Requirements for the piece soldered on top of a thyristor chip, where a copper conductor lands:

- The chip is 18 mm square. Positions are from its centre.
- A groove that holds off 1600 V runs round the chip; its inner edge is 8.2 mm from the centre on each side. Keep at least 0.9 mm inside it.
- The gate contact is centred at (−6.2, −6.2), 3 mm in diameter, with a 0.5 mm groove round it. A wire is soldered there from above, so the gate and its groove must stay uncovered.
- The copper conductor above is 13 mm wide and carries 251 A rms.
- Copper's expansion must not reach the silicon; the chip runs up to 125 °C.

Each module holds two, so 100,000 are needed a year.

The groove round the chip sets the outline. A 14.5 mm square ends 7.25 mm from the centre, 0.95 mm inside the groove, and still gives the 13 mm conductor its full width.

One corner is cut back 6 mm along each side. The cut passes 2.76 mm from the gate's centre. The gate and its groove reach 2 mm, so 0.76 mm stays free for the solder.

Molybdenum, at about 5 ppm/K, stands between silicon at 3 and copper at 17, and takes up most of the mismatch. The piece is 0.5 mm thick, which also holds the copper that far above the chip's bare rim.

It is blanked from strip in one die, with 0.5 mm radii at its corners, and nickel plated to take solder on both faces.

CAD program (build123d, mm):

```python
"""Cathode buffer. The cut corner leaves the gate free."""

from build123d import *

FOIL_R = 0.5
CATHODE_SIDE = 14.5
BUFFER_T = 0.5
BUFFER_CORNER = 6


def rectangle(length, width):
    return [(-length / 2, -width / 2), (length / 2, -width / 2), (length / 2, width / 2), (-length / 2, width / 2)]


CATHODE_BUFFER = [(-CATHODE_SIDE / 2, BUFFER_CORNER - CATHODE_SIDE / 2), (BUFFER_CORNER - CATHODE_SIDE / 2, -CATHODE_SIDE / 2),
                  *rectangle(CATHODE_SIDE, CATHODE_SIDE)[1:]]
outline = CATHODE_BUFFER
thickness = BUFFER_T

with BuildPart() as blank:
    with BuildSketch() as plan:
        Polygon(*outline, align=None)
        fillet(plan.vertices(), FOIL_R)
    extrude(amount=thickness)

result = blank.part
```
